- Keeps two bearings apart on a caster's swivel stem, so that the stem's nut clamps their inner rings and does not load the balls.
- The stem is 17 mm in diameter.
- The facing sides of the two 6003 bearings are 95 mm apart, set by their housing.
- Each inner ring offers a flat land from 17.6 to 22.7 mm in diameter. The seal round it stands 0.3 mm back from the ring's face.
- The housing's bore round it is 32 mm and does not turn with it.
- Load: the clamp of an M12 nut, along the axis. State the clamp that the part can take.
- Closed in between sealed bearings.
- 100 pieces a year.

Length is what matters here: 95 mm +0.2/+0.1 after plating, with both ends square, or the nut would preload the bearings. At the usual ±0.3 mm a spacer could be 0.3 mm short, and would let the nut load the balls. The clamp of 21 kN, set below, also shortens it by 21000 × 95 / (210000 × 126) = 0.075 mm, so a tolerance that starts at 95.0 mm would not always do. The housing's designer is asked to hold its shoulders at 95 mm 0/-0.1. The spacer is then 0.1 to 0.3 mm longer than the gap between them, and at least 0.025 mm longer when clamped. The second bearing is pressed in by both its rings, only until it meets the spacer, and so stops short of its shoulder. Drawn steel tube already has a suitable section, so the lathe only faces it to length. It is then tumbled and zinc plated.

The tube is 22 mm outside, so when centred it stays on the inner ring's land and clears the housing by 5 mm all round. Its 18 mm bore slides over the stem with 0.5 mm to spare on each side; the stem needs no support from it. Pushed aside by that much, its edge overhangs the land by 0.15 mm, but does not touch the seal, which stands 0.3 mm back.

The wall's area is 126 mm². In S235 it yields at about 29.5 kN, so the nut must be tightened well below that. An M12 nut could exceed it, and the assembly sheet needs a torque limit: 30 N m. Even on an oiled thread, with a nut factor of 0.12, that clamps with 30 / (0.12 × 0.012) = 20.8 kN, or 0.7 of the yield load. The clamp that the part can take is therefore set at 21 kN.

CAD program (FreeCAD, mm):

```python
"""Stem spacer. Between the swivel's inner rings, so that the stem's nut does not load the balls."""

import FreeCAD as App
import Part
from FreeCAD import Vector

TIGHT = 0.01
BEARINGS = {"608": (8, 22, 7), "6003": (17, 35, 10)}
HEAD_L = 115
STEM_SPACER_D = 22
STEM_SPACER_BORE = 18


def seat_d(size):
    """The N7 bore for a bearing's outer ring."""
    return BEARINGS[size][1] - 2 * TIGHT


SEAT_W = BEARINGS["6003"][2]
HEAD_BORES = [(seat_d("6003"), 0, SEAT_W), (32, SEAT_W, HEAD_L - SEAT_W), (seat_d("6003"), HEAD_L - SEAT_W, HEAD_L)]
outer = STEM_SPACER_D
bore = STEM_SPACER_BORE
length = HEAD_BORES[1][2] - HEAD_BORES[1][1]  # nominal; made +0.2/+0.1 after plating

piece = Part.makeCylinder(outer / 2, length)
piece = piece.cut(Part.makeCylinder(bore / 2, length))

result = piece
Part.show(result)
```
